Where the shaft of a servo motor leaves the front flange, a ring on the shaft should narrow the opening and keep dust and splashes off the bearing. It must not touch the flange, since the motor runs at up to 4500 r/min for years.

Take z = 0 at the front face of the flange's pilot, rearward positive. The shaft is 20.01 mm across from z = 0 to the bearing, ground to 20 k5 (20.002 to 20.011), and 19 in front of that. The bearing's inner ring, 27.2 across, begins at z = 4. The flange's opening is 25.6 across from z = 0 to 2.5 and wider behind. The customer's machine begins at z = 0; nothing may stand out more than 0.5 past it, and the shaft can float 0.2 forward.

The ring sits in the open, gets wet, and warms with the steel shaft by up to 80 K. It must stay put without play. We need 30,000 a year.

A wet, exposed ring with a close bore is a bar-turning job in stainless steel; 303 cuts freely and needs no coating.

It is 4 mm long, so it butts on the bearing's inner ring and ends flush with the pilot, or 0.2 proud when the shaft floats forward. The outside is 24.8 mm, which leaves a running gap of 0.4 all round: narrow enough to turn most dirt away, with no rubbing lip to wear.

The ring is pressed on. Stainless grows more than the steel shaft, by about 20 × 6e-6 × 80 = 0.01 mm, so a light fit could come loose. The bore is therefore 19.96 H7, which is 0.05 under the seat. With the bore at the large end of the H7 band, 19.981, and the seat at its smallest, 20.002, 0.021 is left cold and about 0.011 hot, so the ring still grips.

Chamfers of 0.3 on all four edges lead it onto the shaft and remove burrs.

The model, in build123d:

```python
"""Shaft collar. Pressed on against the front bearing; it runs in the flange's opening with a narrow gap."""

from build123d import *

STAINLESS_PRESS = 0.05  # on the diameter; the collar grows more than the shaft as it warms
PILOT_H = 3
PILOT_CHAMFER = 0.3
FRONT_BEARING, FRONT_BEARING_AT = (20, 42, 12, 27.2, 6.35), 1  # 6004; it begins 1 behind the flange's mounting face, which lies PILOT_H behind the pilot's front face
BEARING_GRIP = 0.01
COLLAR_D = 24.8
COLLAR_BORE, COLLAR_L = FRONT_BEARING[0] + BEARING_GRIP - STAINLESS_PRESS, PILOT_H + FRONT_BEARING_AT
ON_BASE = (Align.CENTER, Align.CENTER, Align.MIN)
outside = COLLAR_D
bore = COLLAR_BORE
height = COLLAR_L
edge = PILOT_CHAMFER

with BuildPart() as ring:
    Cylinder(outside / 2, height, align=ON_BASE)
    Hole(bore / 2)
    if edge:
        chamfer(ring.edges().filter_by(GeomType.CIRCLE), edge)

result = ring.part
```
